Please design the bottom shell of a diffusion pump's jet stack. It encloses the boiling oil, feeds the third ring jet and a side ejector, and carries the upper stages.

Heights are from the gutter it stands in (radius 92 to 96.4). The boiler floor is 4 mm up, cold oil 23.5 mm. The pump's bore is 193 mm, with a 191 mm land from 22 to 50 mm. Condensate returns down this gap, which must stay narrow, and then has to enter the boiler. A 4 mm pin, 8 mm up, reaches in to radius 92.5 opposite the foreline. A quarter turn from it, the boiler drains through its wall. A loose splash baffle, 167.6 mm across with its top at 41.4 mm, must stay captive. The ejector, 58 mm outside, points at the foreline, 111 mm up. The third stage sits at 259 mm with a 102.7 mm collar; its skirt covers heights 197 to 252. A 50.8 mm tube passes through the top, and vapour for the second jet rises round it. A tie rod inside the tube clamps the whole stack down to the boiler plate.

Vapour reaches 240 °C; venting can put 0.1 bar across it. Make 400 yearly.

Everything here is round and grows wider toward the foot, so the shell is spun from 1 mm 304 in one piece and comes off its former.

The foot is 189.4 mm outside. That leaves 0.8 mm a side at the land, where returning oil seals the boiler, and 1.8 mm elsewhere. Six 8 mm holes, centred 6 mm up, let the oil in well below its surface. The shoulder above passes 0.6 mm over the splash baffle and keeps it in.

Higher up the shell narrows to 158 mm, which leaves gas a 17.5 mm ring on its way to the foreline. A 58.35 mm hole takes the ejector. Twelve 14 mm holes, 239 mm up, feed the third jet under its skirt.

A 5 mm slot finds the pin and aims the ejector. Its mouth flares to 15 mm, as the fitter works blind, and it ends 1.5 mm above the pin, so the foot bears the weight.

Venting lets air in round the shell first, so 0.1 bar presses the stack down on the foot with 282 cm² × 1 N/cm² = 282 N. A fast pump-down can turn this load round, and the tie rod must then hold the stack. The flat shoulders must be tested for that load both ways.

CAD program (build123d, mm):

```python
"""Jet base, drawn upside down: z runs from the inside of its top (0) to its foot (258).

A height above the gutter is therefore 258 - z. FLOOR_Z, GUTTER_Z, BASE_Z and FORE_Z run the same way, but from the pump's inlet.
"""

from build123d import *

WELD_PLAY = 0.35  # on the diameter, where spun, cut or drawn pieces are welded in
FLOOR_Z = 472
GUTTER_DEPTH = 4
GUTTER_Z = FLOOR_Z + GUTTER_DEPTH
PIN_H = 8
PIN_SLOT = 5
PIN_MOUTH = 15
JET_T = 1
JET_BASE = [(36, 0), (50, 0), (50, 31), (71, 48), (71, 84), (78, 105), (78, 216), (93.7, 216), (93.7, 258)]
EJECTOR = [(8, 0), (20, 0), (28, 36), (28, 48)]
EJECTOR_HOLE = 2 * (EJECTOR[-1][0] + JET_T) + WELD_PLAY
BASE_PORTS = (12, 14, JET_BASE[1][0], 19)
OIL_PORTS = (6, 8, JET_BASE[-1][0], JET_BASE[-1][1] - 6)  # deep under the oil; one faces the drain
BASE_Z = GUTTER_Z - JET_BASE[-1][1]
FORE_Z = 365
X = Vector(1, 0, 0)
Z = Vector(0, 0, 1)


def facing(azimuth, r, z):
    """A plane that faces away from the pump's axis, with y along z, toward the foot."""
    out = X.rotate(Axis.Z, azimuth)
    return Plane(out * r + Z * z, Z.cross(out), out)


def strip(line, thickness, radius):
    """The section of a sheet that lies to the right of a line with rounded corners."""
    with BuildSketch() as s:
        with BuildLine():
            FilletPolyline(*line, radius=radius)
            offset(amount=thickness, side=Side.RIGHT)
        make_face()
    return s.sketch


def spun(inside, thickness=JET_T, radius=None):
    with BuildPart() as p:
        with BuildSketch(Plane.XZ):
            add(strip(inside, thickness, radius or 3 * thickness))
        revolve()
    return p.part


def port_places(ports):
    count, _, radius, depth = ports
    return [facing(360 * (k + 0.5) / count, radius + JET_T, depth) for k in range(count)]


def ported(inside, *rings):
    """A jet shell with rings of holes for vapour or oil."""
    with BuildPart() as p:
        add(spun(inside))
        for ports in rings:
            with Locations(*port_places(ports)):
                Hole(ports[1] / 2, 3)
    return p.part


with BuildPart() as p:
    add(ported(JET_BASE, BASE_PORTS, OIL_PORTS))
    with Locations(facing(180, JET_BASE[5][0], FORE_Z - BASE_Z)):
        Hole(EJECTOR_HOLE / 2, 10)
    with BuildSketch(facing(0, *JET_BASE[-1])):
        SlotCenterToCenter(2 * PIN_H + 2, PIN_SLOT, rotation=90)
        RegularPolygon(PIN_MOUTH / 2, 4)
    extrude(amount=2 * JET_T, both=True, mode=Mode.SUBTRACT)

result = p.part
```
